One upright shaft carries the crank of a coffee mill at its top and the cone burr at its foot. Heights are from the cone's lower face. The cone has an 8.00 mm bore 28 mm long and a 3 mm cross pin at 24.5. Two bushes of 10 mm bore span 29.75 to 70.25. An adjusting wheel, threaded M10 x 1.25, sits from 76.25 to 84.75 and must slip on from above. The shaft rises 0.75 mm and sinks 3 mm through bushes and wheel from this position, and a 1.5 mm washer on the shaft ends the sinking against the wheel's top. On that washer stand a crank hub 15 mm high with a 6.5 mm square hole, a 0.5 mm keyed spring and an M6 nut with a 3.5 mm recess and thread to 17 mm. A jam means 100 N sideways at 147 mm and 8 N m. Dry, among coffee; 10,000 a year.

Sideways push and twist meet where the crank's square begins, so that section sets the material. The square is 6.35 mm, 0.15 mm under the hub's hole. There 100 N bends it over 59 mm (about 140 MPa) and 8 N m twists it at about 150 MPa. Stainless steel 420, bought tempered, carries both and needs no plating near the coffee.

The journal is ground to 9.95 mm from 28.3 to 73.25, so neither the thread nor the step enters a bush at either end of travel. The M10 thread runs on to 87.75, where its shoulder stops the washer. The square's corners are turned to 8.4 mm, inside the wheel's thread, so the wheel slips over them.

The square ends 1.5 mm inside the nut's recess, and the M6 tip stops short of the thread's end, so the nut clamps the hub. The cone's seat is 7.98 mm and is ground in one holding with the journal, so the burr runs true.

The part in OpenSCAD (millimetres):

```openscad
// Shaft.

$fn = 96;

BOARD_T = 11;
FINGER = 5.1;
FINGERS = 18;
WALL_H = FINGERS * FINGER;
TOP_Z = BOARD_T + WALL_H;
DECK_Z = TOP_Z + BOARD_T;
NECK_H = 36.5;
HOPPER_DEPTH = 42;
CONE_H = 21;
CONE_BORE = 8;
COLLAR_H = 7;
PIN_D = 3;
PIN_Z = CONE_H + COLLAR_H / 2;
SHAFT_D = 10;
JOURNAL_D = 9.95;
TIP_D = 6;
STUB_D = CONE_BORE - 0.02;                      // the cone's seat
STUB_L = CONE_H + COLLAR_H + 0.3;
FINER = 0.75;                                   // travel from this setting to each stop
COARSER = 3;
SHAFT_Z = DECK_Z - HOPPER_DEPTH - FINER;
THRUST_T = 1.5;
WHEEL_T = 4;
WHEEL_HUB_H = 4.5;
WHEEL_Z = DECK_Z + NECK_H + THRUST_T;
THREAD_Z = WHEEL_Z - SHAFT_Z - WHEEL_HUB_H - 3;
FLATS_Z = WHEEL_Z - SHAFT_Z + WHEEL_T + COARSER;
HUB_SQUARE = 6.5;                               // broached through the crank's hub
BROACHED = 0.15;
SQUARE = HUB_SQUARE - BROACHED;                 // a plain square, inside the thread's root, keys washer, crank and spring
CORNERS = 8.4;
WASHER_T = 1.5;
HUB_H = 15;
HUB_Z = FLATS_Z + WASHER_T;
TIP_Z = HUB_Z + HUB_H + 2;
SHAFT_L = HUB_Z + HUB_H + 16;
eps = 0.01;

SHAFT_TIP = [
    [TIP_D / 2 - 0.7, SHAFT_L],
    [TIP_D / 2, SHAFT_L - 0.7],
    [TIP_D / 2, TIP_Z],
    [CORNERS / 2 - 0.6, TIP_Z],
    [CORNERS / 2, TIP_Z - 0.6],
    [CORNERS / 2, FLATS_Z],
    [SHAFT_D / 2 - 0.6, FLATS_Z],
    [SHAFT_D / 2, FLATS_Z - 0.6]
];
SHAFT_STUB = [
    [JOURNAL_D / 2, STUB_L + 0.4],
    [JOURNAL_D / 2 - 0.4, STUB_L],
    [STUB_D / 2, STUB_L],
    [STUB_D / 2, 0.5],
    [STUB_D / 2 - 0.5, 0]
];

module shaft() {
    rotate_extrude()
        polygon(concat(
            [[0, SHAFT_L]],
            SHAFT_TIP,
            [[SHAFT_D / 2, THREAD_Z], [JOURNAL_D / 2, THREAD_Z]],
            SHAFT_STUB,
            [[0, 0]]
        ));
}

module flats() {
    translate([0, 0, FLATS_Z])
        linear_extrude(TIP_Z - FLATS_Z + eps)
            difference() {
                circle(d = SHAFT_D);
                square(SQUARE, center = true);
            }
}

module pin_hole() {
    translate([0, 0, PIN_Z])
        rotate([90, 0, 0])
            cylinder(d = PIN_D, h = 2 * SHAFT_D, center = true);
}

difference() {
    shaft();
    flats();
    pin_hole();
}
```
